A wheel rocker on a small driverless vehicle swings on a 20 mm steel pin. The pin's inner end sits in a chassis wall 6 mm thick. We need the bearer for its outer end, 160 mm further out.

Datum: the level of the chassis floor's top face.
- The pin lies across the vehicle, 39 mm above the datum, midway between two upright steel ribs whose faces are 70 mm apart. The floor is cut away here.
- The chassis lid rests on the frame 154 mm above the datum.
- A keeper plate 6 mm thick holds the pin from outside. Two M8 x 16 screws fix it, 24 mm above and 24 mm below the pin.
- The tyre's grip and the spring load this end of the pin with up to 0.8 kN, mostly fore and aft.
- The pin must run true to the hole in the wall and draw out for service.
- Yearly need: 200.

With no floor underneath, the load has to go into the two ribs. The cheek is therefore a flat S235 plate, 70 mm wide, that fills the gap and is welded along both edges. It runs the full 154 mm up to the lid, which gives long welds and supports the lid as well.

The keeper's screws decide the thickness. A 16 mm screw through a 6 mm keeper leaves 10 mm, so a 10 mm plate uses all of it. Pressure from the pin is then only 800 / (20 x 10) = 4 MPa.

The outline is laser cut. The pin's hole is not finished at that stage, because welding would pull it out of line with the wall. It is drilled and reamed through both in the finished frame, and the two M8 threads are tapped there too. The 20 mm hole goes right through, so the pin draws out from outside.

The model, in CadQuery:

```python
"""Pivot cheek. Bears the outer end of a rocker's pin; its hole and the wall's are reamed in line after welding. y is the height over the floor's top face, and z points out of the vehicle."""

import cadquery as cq

FLOOR_Z, FLOOR_T = 30, 6
LID_Z = 190
FLOOR_TOP = FLOOR_Z + FLOOR_T
WHEEL_D = 150
PIVOT_D = 20
CHEEK_W = 70
CHEEK_T = 10
KEEPER_SCREW_DY = 24

AXLE_Z = WHEEL_D / 2
CHEEK_PIVOT = (0, AXLE_Z - FLOOR_TOP)


def keeper_screws(y=0):
    return [(0, y + side * KEEPER_SCREW_DY) for side in (-1, 1)]


cheek = (
    cq.Workplane("XY")
    .box(CHEEK_W, LID_Z - FLOOR_TOP, CHEEK_T, centered=(True, False, False))
    .cut(cq.Workplane("XY").pushPoints([CHEEK_PIVOT]).circle(PIVOT_D / 2).extrude(CHEEK_T))
    .cut(cq.Workplane("XY").pushPoints(keeper_screws(CHEEK_PIVOT[1])).circle(8 / 2).extrude(CHEEK_T))
)

result = cheek
```
